- Job: finish the raw front end of a perforated guard tube, so that hands meet no sheet edge.
- Tube: 1 mm aluminium sheet, 65 mm outside and 63 mm inside. Its last holes end 3.25 mm from the tube's end, which is the datum. The two are joined for good and finished together.
- Path: tube and rim slide as one over a 55 mm flange on the same axis.
- Behind that flange lies a 44 mm neck, which gets warm. A 12 mm test finger must not pass between neck and rim.
- Ahead: a clamp begins 2.9 mm beyond the tube's end.
- Loads: handling only, in room air.
- Quantity: 300 a year, with no dedicated tooling.

A 1 mm sheet edge is too thin to carry a useful radius, so the rounded edge is a separate ring. It is turned from 6061, which welds to the aluminium tube and takes the same coat of powder.

The ring stands 1.7 mm beyond the tube, 1.2 mm short of the clamp. Its outer edge has a 1.5 mm radius, nearly the full height. The outside is 65 mm, flush with the tube.

A 62.9 mm spigot centres it with 0.05 mm all round, and a shoulder on the tube's end sets its depth. The spigot is 2 mm long and stops 1.25 mm short of the last holes, so it covers none of them.

The 57 mm bore passes the flange with 1 mm all round. Once in place, it leaves (57 − 44) / 2 = 6.5 mm to the neck, about half of what the finger needs.

The model, in OpenSCAD:

```openscad
// Guard rim.

$fn = 192;

WELD_PLAY = 0.1;
GUARD_D = 65;
GUARD_T = 1;
// the guard's rounded front edge is a turned ring
RIM_L = 1.7;
RIM_R = 1.5;
RIM_BORE = 57;
RIM_SPIGOT = 2;

ARC_STEPS = 24;

module rim() {
    spigot_r = (GUARD_D - WELD_PLAY) / 2 - GUARD_T;

    rotate_extrude()
        polygon(concat(
            [
                [RIM_BORE / 2, -RIM_SPIGOT],
                [spigot_r, -RIM_SPIGOT],
                [spigot_r, 0],
                [GUARD_D / 2, 0]
            ],
            // rounded front edge
            [for (i = [0 : ARC_STEPS])
                let (a = 90 * i / ARC_STEPS)
                [GUARD_D / 2 - RIM_R + RIM_R * cos(a),
                 RIM_L - RIM_R + RIM_R * sin(a)]],
            [[RIM_BORE / 2, RIM_L]]
        ));
}

rim();
```
